- Sits on the small servo motor that bends a robot's wrist, and drives an HTD 3M belt, 9 mm wide, at 1:1 to a 30-tooth pulley.
- Datum: the motor's flange face, z along the shaft.
- Shaft: 8 mm, from a shoulder at z 4 to its end at z 21. A flat 0.5 mm deep runs from z 4.5 to the end. It has no key and no end thread.
- Belt: z 11.5 to 20.5. The driven pulley guides only the edge away from the motor.
- A cover's inside lies at z 23.
- Torque up to 1 N·m in both directions, at up to 5500 rpm.
- Dry, enclosed.
- Quantity: 400 a year.

With 1:1 asked for, the pulley has 30 teeth and measures 27.9 mm over the tips. The belt pulls with 1 / 0.0143 = 70 N, so turned 6061-T6 with milled grooves is ample.

The shaft offers only a flat, so a set screw has to hold the pulley. It needs metal outside the belt's track, and that sets the shape: a collar, 32 mm across, from z 4 to z 11, with an M4 thread at z 7.5, over the flat. The screw bears on the flat, so a reversing load can't turn the pulley under it.

The same collar stands 2 mm above the teeth and guides the belt's edge on the motor's side. The outer end has no flange, since the driven pulley guards that edge. The teeth end at z 20.6, 2.4 mm under the cover.

CAD program (FreeCAD, mm):

```python
"""Bend motor pulley."""

import math

import FreeCAD as App
import Part
from FreeCAD import Vector

MOTOR_SHAFT = 8
TINE_OUT = 90
WRIST_MOTOR_Y = 80

# HTD: the cords lie "cord" above the pulley's tips
PITCH, CORD, GROOVE, SUNK, FLARE = 3, 0.381, 2, 0.25, 2.5
TEETH_5 = (30, 30)
WRIST_BELT_Y = TINE_OUT + 1
WRIST_PULLEY_WIDE = 9.6
CHAMFER = 0.3


def ring(pcd, count):
    turns = [math.radians(360 * k / count) for k in range(count)]
    return [(pcd / 2 * math.cos(t), pcd / 2 * math.sin(t)) for t in turns]


def tips(teeth):
    return round(teeth * PITCH / math.pi - 2 * CORD, 1)


def grooves(teeth, start, end):
    """Each groove is a round root with a wider mouth, which lets the belt's tooth roll in."""
    mouths = [Part.makeCylinder(FLARE / 2, end - start, Vector(x, y, start))
              for x, y in ring(tips(teeth) + 1, teeth)]
    roots = [Part.makeCylinder(GROOVE / 2, end - start, Vector(x, y, start))
             for x, y in ring(tips(teeth) - 2 * SUNK, teeth)]
    return mouths + roots


SMALL_COLLAR, SMALL_TEETH = 4, WRIST_BELT_Y - WRIST_MOTOR_Y
SMALL_SCREW = (SMALL_COLLAR + SMALL_TEETH) / 2


def collar(teeth):
    return round(tips(teeth) + 4)


def motor_pulley(teeth):
    top = SMALL_TEETH + WRIST_PULLEY_WIDE

    flange = Part.makeCylinder(collar(teeth) / 2, SMALL_TEETH - SMALL_COLLAR, Vector(0, 0, SMALL_COLLAR))
    flange = flange.makeChamfer(CHAMFER, [e for e in flange.Edges if isinstance(e.Curve, Part.Circle)])

    toothed = Part.makeCylinder(tips(teeth) / 2, WRIST_PULLEY_WIDE, Vector(0, 0, SMALL_TEETH))
    toothed = toothed.makeChamfer(CHAMFER, [e for e in toothed.Edges
                                            if isinstance(e.Curve, Part.Circle) and e.BoundBox.ZMin > top - 0.01])
    toothed = toothed.cut(grooves(teeth, SMALL_TEETH - 1, top + 0.5))

    pulley = flange.fuse(toothed).removeSplitter()

    # bore for the motor's shaft, with its edges broken
    pulley = pulley.cut(Part.makeCylinder(MOTOR_SHAFT / 2, top - SMALL_COLLAR + 2, Vector(0, 0, SMALL_COLLAR - 1)))
    pulley = pulley.makeChamfer(CHAMFER, [e for e in pulley.Edges if isinstance(e.Curve, Part.Circle)
                                          and abs(e.Curve.Radius - MOTOR_SHAFT / 2) < 1e-6])

    # set screw, M4, from the collar into the bore
    screw = Part.makeCylinder(2, collar(teeth) / 2 - 2, Vector(2.5, 0, SMALL_SCREW), Vector(1, 0, 0))
    return pulley.cut(screw)


result = motor_pulley(TEETH_5[0])
Part.show(result)
```
